The underside of a delivery drone's nose needs a light fairing below the electronics deck. Datum: aircraft centre (x, nose negative), centreline (y) and ground (z), in mm.

- It hangs from a flat deck whose underside is at z 265. M3 screws sit at (−432, 0), (−377, ±105), (−296, ±238) and (−214, ±372).
- The deck's plan is a blunt arrow from about x −437 to ±385 wide just ahead of x −202.
- Two ribs, from y ±50 to ±66, run ahead to x −370. They hang 60 below the deck at x −216 and 12 at their tips.
- A camera at x −366, z 212 looks forward and 30° down.
- Behind x −202 it may run on under a bulkhead whose lower edge is at z 198, but must leave the cargo bay free from x −121 rearward. The bay's cradle tilts 25° each way about an axis at x 15, z 240; its corners sweep a radius of 184, also ahead of x −121.
- Ground clearance: at least 80.
- Air load and handling only. Sun and light rain.
- 60 a year; tooling must be cheap.

A shell 770 mm wide with only air to carry should be thin and come from a cheap mould. Vacuum forming suits 60 a year, and ASA stands up to sun. The wall is 1.2 mm.

Forming asks for a shape that leaves the mould in one direction, so the hull narrows all the way from its rim to a flat keel at z 100. That gives 165 mm of depth, enough for ribs and camera, and leaves 100 mm to the ground. A boat-like section with rounded creases stiffens the sheet.

The rim is a flat flange with seven 3.4 mm holes. A hollow mould draws the sheet over the corner under the flange. Left sharp, below a 2 mm radius on top, that corner would leave only 0.9 mm of wall where the side is steep. So it has a 2 mm radius and the top one 3.2 mm, about the same centre, which keeps the wall at 1.2 mm round the bend. Toward the bay, the keel runs on as a tongue that narrows to 192 mm and ends at x −122, 11 mm clear of the cradle's sweep. Flange and tongue are routed after forming. A 22 mm hole on the camera's line of sight is its window.

The model, in CadQuery:

```python
"""Belly."""

import math
import cadquery as cq

RAIL_Z = 250
CROSS_X = 185  # cross tubes ahead of and behind the bay
M3_CLEAR = 3.4
BLOCK = 32
SHEET = 1
BULKHEAD_X = CROSS_X + BLOCK / 2
SIDE_Y = 200
WALL = 1.2
ROOT_R = 2  # under the flange, where the mould's rim bends the sheet
SEAM = 0.5
RIM_Z = RAIL_Z + BLOCK / 2
BELLY_HEAD = 276
SEAM_X = BULKHEAD_X + SHEET + SEAM
BOW_X = -447
BOW_R = 60
FLANGE_Y = 400
FLANGE_SCREWS_Y, FLANGE_SCREW_INSET, BOW_SCREW_X = (105, 238, 372), 5, -432
BELLY_ROWS = [(-426, 12, 8, 272, 4, 269), (-414, 34, 24, 254, 12, 240), (-390, 68, 50, 232, 26, 188), (-350, 132, 74, 212, 46, 128),
              (-300, 215, 94, 200, 68, 107), (-250, 298, 112, 193, 88, 103), (-204, 374, 126, 189, 104, 101),
              (-160, 420, 138, 186, 116, 100), (-110, 450, 148, 184, 126, 100)]
BELLY_TRIM = [(-SEAM_X, 165), (-180, 150), (-165, 122), (-122, 96)]  # the bay's front edge
WINDOW_D = 22
CAMERA_X = -366
CAMERA_Z = 212
CAMERA_DIP = 30
SIDES = (-1, 1)


def polar(r, angle):
    return r * math.cos(math.radians(angle)), r * math.sin(math.radians(angle))


BOW_SLOPE = (-SEAM_X - BOW_X) / FLANGE_Y
FLANGE_SCREWS = [(BOW_X + BOW_SLOPE * y + FLANGE_SCREW_INSET * math.hypot(1, BOW_SLOPE), s * y) for s in SIDES for y in FLANGE_SCREWS_Y] + [(BOW_SCREW_X, 0)]
BELLY_RIM_Z = RIM_Z - SHEET
CAMERA_WAY = cq.Vector(-polar(1, CAMERA_DIP)[0], 0, -polar(1, CAMERA_DIP)[1])


def smooth(rows, count):
    """Rows at even steps, on curves that pass through the given ones and never overshoot them."""
    steps = [math.dist(a, b) for a, b in zip(rows, rows[1:])]
    rates = [[(v - u) / h for u, v in zip(a, b)] for a, b, h in zip(rows, rows[1:], steps)]
    inner = [[2 * p * q / (p + q) if p * q > 0 else 0 for p, q in zip(a, b)] for a, b in zip(rates, rates[1:])]
    slopes, run, out = [rates[0], *inner, rates[-1]], [sum(steps[:i]) for i in range(len(rows))], []
    for i in range(count):
        s = run[-1] * i / (count - 1)
        k = min(sum(r <= s for r in run), len(steps)) - 1
        t, h = (s - run[k]) / steps[k], steps[k]
        out.append([(1 + 2 * t) * (1 - t) ** 2 * a + t * (1 - t) ** 2 * h * p + t * t * (3 - 2 * t) * b + t * t * (t - 1) * h * q
                    for a, b, p, q in zip(rows[k], rows[k + 1], slopes[k], slopes[k + 1])])
    return out


def hull_frame(half, crease_y, crease_z, chine_y, keel_z):
    """Points (y, z) of one frame of the belly, from -y under the keel to +y, with its corners rounded."""
    bilge = (half - 0.14 * (half - crease_y), BELLY_HEAD - 0.55 * (BELLY_HEAD - crease_z))
    wing = (crease_y + 0.25 * (half - crease_y), crease_z + 0.12 * (BELLY_HEAD - crease_z))
    side = [cq.Vector(*p) for p in ((half, BELLY_HEAD), bilge, wing, (crease_y, crease_z), (chine_y, keel_z), (chine_y / 3, keel_z))]
    line = [cq.Vector(-p.x, p.y) for p in side] + side[::-1]
    for _ in range(2):
        line = [line[0], *(a + (b - a) * t for a, b in zip(line, line[1:]) for t in (0.25, 0.75)), line[-1]]
        del line[1], line[-2]
    return [(p.x, p.y) for p in line]


def lofted(frames, wall):
    """A solid along X through frames (x, points); with a wall, the room that this wall leaves inside."""
    grid = [[cq.Vector(x, y, z) for y, z in points] for x, points in frames]
    wires, last = [], len(grid) - 1
    for i, ring in enumerate(grid):
        points, n = [], len(ring)
        for j, p in enumerate(ring):
            across = ring[min(j + 1, n - 1)] - ring[max(j - 1, 0)]
            along = grid[min(i + 1, last)][j] - grid[max(i - 1, 0)][j]
            q = p + along.cross(across).normalized() * wall
            points.append(cq.Vector(p.x + {0: wall, last: -wall}[i], q.y, q.z) if i in (0, last) else q)
        curve = cq.Edge.makeSpline(points, parameters=list(range(n)))
        wires.append(cq.Wire.assembleEdges([curve, cq.Edge.makeLine(points[-1], points[0])]))
    return cq.Solid.makeLoft(wires)


def belly_body(wall=0):
    return lofted([(x, hull_frame(*sizes)) for x, *sizes in smooth(BELLY_ROWS, 24)], wall)


def belly_outline():
    """The belly's trim line in plan: the flange, and the keel that runs on under the bulkhead."""
    points = [(BOW_X, 0), (-SEAM_X, -FLANGE_Y), *[(x, -y) for x, y in BELLY_TRIM], *BELLY_TRIM[::-1], (-SEAM_X, FLANGE_Y)]
    return (
        cq.Sketch()
        .polygon([*points, points[0]])
        .vertices("<X").fillet(BOW_R)
        .reset()
        .vertices(">Y or <Y").fillet(6)
        .reset()
        .vertices(cq.selectors.BoxSelector((-SEAM_X - 1, -SIDE_Y, -1), (0, SIDE_Y, 1))).fillet(12)
        .reset()
    )


def flange_root(shell, z):
    """The edge at height z where a flat face of the flange turns into the side of the shell."""
    return shell.edges().filter(
        lambda e: e.geomType() == "BSPLINE" and all(abs(e.positionAt(t).z - z) < 0.01 for t in (0, 0.5, 1))
    )


rim = cq.Workplane("XY", origin=(0, 0, BELLY_RIM_Z))
outline = belly_outline()

belly = rim.placeSketch(outline).extrude(-RAIL_Z).intersect(cq.Workplane(obj=belly_body()))
belly = belly.union(rim.placeSketch(outline).extrude(-WALL))
belly = flange_root(belly, BELLY_RIM_Z - WALL).fillet(ROOT_R)
belly = belly.cut(cq.Workplane(obj=belly_body(WALL)))
belly = flange_root(belly, BELLY_RIM_Z).fillet(ROOT_R + WALL)

screws = rim.pushPoints(FLANGE_SCREWS).circle(M3_CLEAR / 2).extrude(-2 * WALL)
window = (  # camera window
    cq.Workplane(cq.Plane(origin=(CAMERA_X, 0, CAMERA_Z), xDir=(0, 1, 0), normal=CAMERA_WAY))
    .circle(WINDOW_D / 2)
    .extrude(60)
)

result = belly.cut(screws).cut(window)
```
